- One layer of the 66 mm stator stack of a three-phase stepper motor holding 4.2 N m. The yearly need is 1.32 million.
- Datum: shaft axis.
- Rotor: 49.8 mm across, 50 teeth, running with 0.1 mm of air all round. Its halves stand half a tooth pitch apart.
- End shields centre in the stack's bore.
- Winding: 48 turns a phase of 1 mm enamelled wire, laid by a needle that reaches in from the bore. Few coil ends are wanted.
- Outline: within an 85 mm square, clear of M6 screws and their heads on a 70 mm square.
- Four M4 tie screws pass at ±22.5, ±37.5 mm.
- Detent torque should be low.

With 50 rotor teeth, six poles put neighbours 8⅓ pitches apart, which is the 120 electrical degrees three phases need, and leave only twelve coil ends. Each pole has eight teeth at 7.05 degrees. Against the rotor's 7.2 this shifts each tooth by 7.5 electrical degrees, and the sixth harmonic of the detent cancels over a pole.

At over a million sheets a year a progressive die is the only sensible process, in 0.5 mm M400-50A. The bore is ground to 50 H7 on the bonded stack, since shields and air gap both depend on it. A bore punched at the finished 50 mm would leave no stock to grind, so the die punches it at 49.8 mm, which leaves 0.1 mm a side. The model draws the sheet as punched.

The poles are 14 mm wide. Their shoes are 4 mm thick once ground, 2.7 mm behind the tooth gaps. Slot mouths of 3.4 mm let the needle in. The yoke is 4.3 mm at its thinnest beside the flats and the corner recesses. The tie holes cut into it further, but they fall behind four of the poles, where the flux divides and the yoke carries least.

The model, in build123d:

```python
"""Stator sheet."""

from math import radians, sin, sqrt, tan
from build123d import *

FRAME = 85
MOUNT_PITCH = 70
FLUTE_R, FLUTE_FLARE, EDGE_R = 7, 12, 2.5  # corner recesses that clear the mounting screws
TIE_X, TIE_Y = 22.5, 37.5
M4_CLEAR = 4.5
SHEET_T = 0.5
BORE_D = 50  # as ground on the bonded stack
GRIND_STOCK = 0.1  # a side, so the die punches 49.8
POLES, POLE_W, SHOE_R, YOKE_R, SLOT_R, MOUTH_W = 6, 14, 29, 38.2, 1.5, 3.4
POLE_TEETH, POLE_TOOTH_PITCH = 8, 7.05
GAP_W, GAP_ROOT_W, GAP_DEPTH = 1.95, 1.6, 1.3  # leaves teeth of 0.37 pitch once ground
OUTWARD = (Align.MIN, Align.CENTER)


def lean(length, angle):
    return length * tan(radians(angle))


def tie_places():
    return GridLocations(2 * TIE_X, 2 * TIE_Y, 2, 2)


def rounded_outline(*quarter):
    """An outline mirrored about both axes, from the corners (x, y, radius) of its first quarter."""
    corners = [(sx * x, sy * y, r) for sx, sy in ((1, 1), (-1, 1), (-1, -1), (1, -1)) for x, y, r in quarter[::sx * sy]]
    with BuildSketch() as outline:
        Polygon(*[c[:2] for c in corners], align=None)
        for x, y, radius in corners:
            fillet(outline.vertices().sort_by_distance((x, y, 0))[0], radius)
    return outline.sketch


def flute_corners(inset):
    half, flute = FRAME / 2 - inset, FLUTE_R + inset
    apex = MOUNT_PITCH / 2 - flute / sin(radians(45 + FLUTE_FLARE)) / sqrt(2)
    edge = apex - lean(half - apex, FLUTE_FLARE)
    return (half, edge, EDGE_R), (apex, apex, flute), (edge, half, EDGE_R)


def body_outline(inset=0):
    """The sheet's outline, a fluted square."""
    return rounded_outline(*flute_corners(inset))


def slot_outline(inset=0):
    """The six winding slots, without their mouths."""
    with BuildSketch() as slots:
        Circle(YOKE_R - inset)
        Circle(SHOE_R + inset, mode=Mode.SUBTRACT)
        with PolarLocations(0, POLES):
            Rectangle(FRAME, POLE_W + 2 * inset, align=OUTWARD, mode=Mode.SUBTRACT)
        fillet(slots.vertices(), SLOT_R - inset)
    return slots.sketch


def mouth_outline():
    """The gaps between the pole shoes, which the winding needle passes."""
    with BuildSketch() as mouths:
        with PolarLocations(0, POLES, 180 / POLES):
            Rectangle((SHOE_R + YOKE_R) / 2, MOUTH_W, align=OUTWARD)
    return mouths.sketch


def tooth_gap(width, root, depth):
    """A gap between two teeth; its mouth lies on x = 0 and its root at x = depth."""
    outside = (2 * width - root) / 2
    with BuildSketch() as gap:
        with BuildLine():
            Polyline(*[(-depth, -outside), (depth, -root / 2), (depth, root / 2), (-depth, outside)][::1 if depth > 0 else -1], close=True)
        make_face()
    return gap.sketch


def stator_bore(stock=0):
    with BuildSketch() as bore:
        Circle(BORE_D / 2 - stock)
        with PolarLocations(0, POLES), PolarLocations(BORE_D / 2, POLE_TEETH - 1, -POLE_TOOTH_PITCH * (POLE_TEETH - 2) / 2, POLE_TOOTH_PITCH * (POLE_TEETH - 1)):
            add(STATOR_GAP)
        add(mouth_outline())
    return bore.sketch


STATOR_GAP = tooth_gap(GAP_W, GAP_ROOT_W, GAP_DEPTH)

with BuildPart() as sheet:
    with BuildSketch():
        add(body_outline())
        add(slot_outline(), mode=Mode.SUBTRACT)
        add(stator_bore(GRIND_STOCK), mode=Mode.SUBTRACT)
        with tie_places():
            Circle(M4_CLEAR / 2, mode=Mode.SUBTRACT)
    extrude(amount=SHEET_T)

result = sheet.part
```
